Design the shaft that carries a motor's torque to the inner rotor of an oil pump. Positions run from the rotor chamber's open face, positive towards the motor. A 15 mm bore bearing sits from −23 to −10 mm, and a 17 mm bore bearing from 71 to 83 mm, which also locates the shaft. The rotor has a 20 mm bore, floats between 0 and 28 mm and takes a 6 mm key. Two lip seals for 15 mm run between 89 and 105 mm. A coupling hub with 15 mm bore and 5 mm key ends at 146 mm. The housing leaves a 21 mm passage behind the rotor and 22 mm ahead of it, widening to 23.5 mm from 67 mm on. At worst the rotor puts 2,300 N sideways at 14 mm, with 9 Nm of torque, at 1,800 rpm in oil at 80 °C. Yearly number: 1,500.

Bending decides the middle. The rear bearing carries 2,300 × 63/93.5 = 1,550 N, which makes 47 Nm at the rotor. On a 20 mm shaft with a 3.5 mm deep keyseat that is about 75 MPa, well within 42CrMo4.

The shaft is turned from bar, its keyseats are milled, the seal track is hardened and the seats are ground between centres. The rotor seat is 19.97 mm, so the rotor can float. The 17 mm bearing passes freely over the 15 mm seal track. It stops against a 21.5 mm collar, and a circlip groove holds its other side.

A cone between the 17 and 15 mm diameters and a chamfer at the drive end ease the fitting. The rotor's keyseat is slightly wide for a key laid in by hand, while the coupling's is tight.

CAD program (build123d, mm):

```python
"""Shaft."""

from math import radians, tan
from build123d import *

EDGE = 0.5
POCKET_H = 28
SLIDE_PLAY = 0.03
FRONT_BORE = 17
FRONT_W = 12
FRONT_Y = 71
REAR_BORE = 15
REAR_WALL = 10
COLLAR_D = 21.5
COLLAR_W = 3
SEAL_BORE = 15
SHAFT_CLIP = (FRONT_BORE, 1, 16.2, 1.1)
BEARING_CLIP_Y = FRONT_Y + FRONT_W
SHAFT_START, SHAFT_D, FRONT_JOURNAL, REAR_JOURNAL = -24, 20, FRONT_BORE + 0.005, REAR_BORE + 0.005  # journals k5
DRIVE_D, SHAFT_END, CENTRE_D = SEAL_BORE - 0.01, 146, 3  # shaft end 15 h7
JOURNAL_END, RUN_OUT_W = BEARING_CLIP_Y + 3, 2
SHAFT_GROOVES = [(REAR_BORE - 0.4, -REAR_WALL - RUN_OUT_W, RUN_OUT_W), (FRONT_BORE - 0.4, FRONT_Y, RUN_OUT_W),
                 (SHAFT_CLIP[2], BEARING_CLIP_Y, SHAFT_CLIP[3])]  # diameter, start and width
CENTRE_H = CENTRE_D / 2 / tan(radians(30))
ROTOR_KEY = (6, 22, 3.5, POCKET_H / 2)  # DIN 6885: width, length, depth in the shaft, middle
DRIVE_KEY = (5, 25, 3, SHAFT_END - 17)
KEYSEATS = ((SHAFT_D, ROTOR_KEY, 0.02), (DRIVE_D, DRIVE_KEY, -0.03))  # H9: the rotor's key is laid in by hand; P9
KEY_END_PLAY = 0.2


def turned(*outline):
    """A solid of revolution about z; the outline is (diameter, z)."""
    with BuildPart() as part:
        with BuildSketch(Plane.XZ):
            Polygon(*[(d / 2, z) for d, z in outline], align=None)
        revolve(axis=Axis.Z)
    return part.part


def ring(outer, inner, start, end):
    return turned((inner, start), (outer, start), (outer, end), (inner, end))


def shaft_outline(stock=0):
    """(diameter, z) from the rear end to the drive end, whose cone leads the seals on."""
    rear, middle, front, drive = (d + stock for d in (REAR_JOURNAL, SHAFT_D - SLIDE_PLAY, FRONT_JOURNAL, DRIVE_D))
    return [(REAR_JOURNAL - 1, SHAFT_START), (rear, SHAFT_START + EDGE + stock / 2), (rear, -REAR_WALL), (middle, -REAR_WALL),
            (middle, FRONT_Y - COLLAR_W), (COLLAR_D, FRONT_Y - COLLAR_W), (COLLAR_D, FRONT_Y), (front, FRONT_Y), (front, JOURNAL_END - stock),
            (drive, JOURNAL_END + 2 - stock), (drive, SHAFT_END - 1.5 - stock), (DRIVE_D - 1.5, SHAFT_END)]


def make_key(width, length, *_):
    """A round-ended key that lies along z and stands on x = 0."""
    with BuildPart() as part:
        with BuildSketch(Plane.YZ):
            SlotOverall(length, width, rotation=90)
        extrude(amount=width)
    return part.part


with BuildPart() as part:
    add(turned((0, SHAFT_START + CENTRE_H), (CENTRE_D, SHAFT_START), *shaft_outline(), (CENTRE_D, SHAFT_END), (0, SHAFT_END - CENTRE_H)))
    for d, start, width in SHAFT_GROOVES:
        add(ring(COLLAR_D, d, start, start + width), mode=Mode.SUBTRACT)
    for d, (width, length, depth, middle), fit in KEYSEATS:
        with Locations((d / 2 - depth, 0, middle)):
            add(make_key(width + fit, length + KEY_END_PLAY), mode=Mode.SUBTRACT)

result = part.part
```
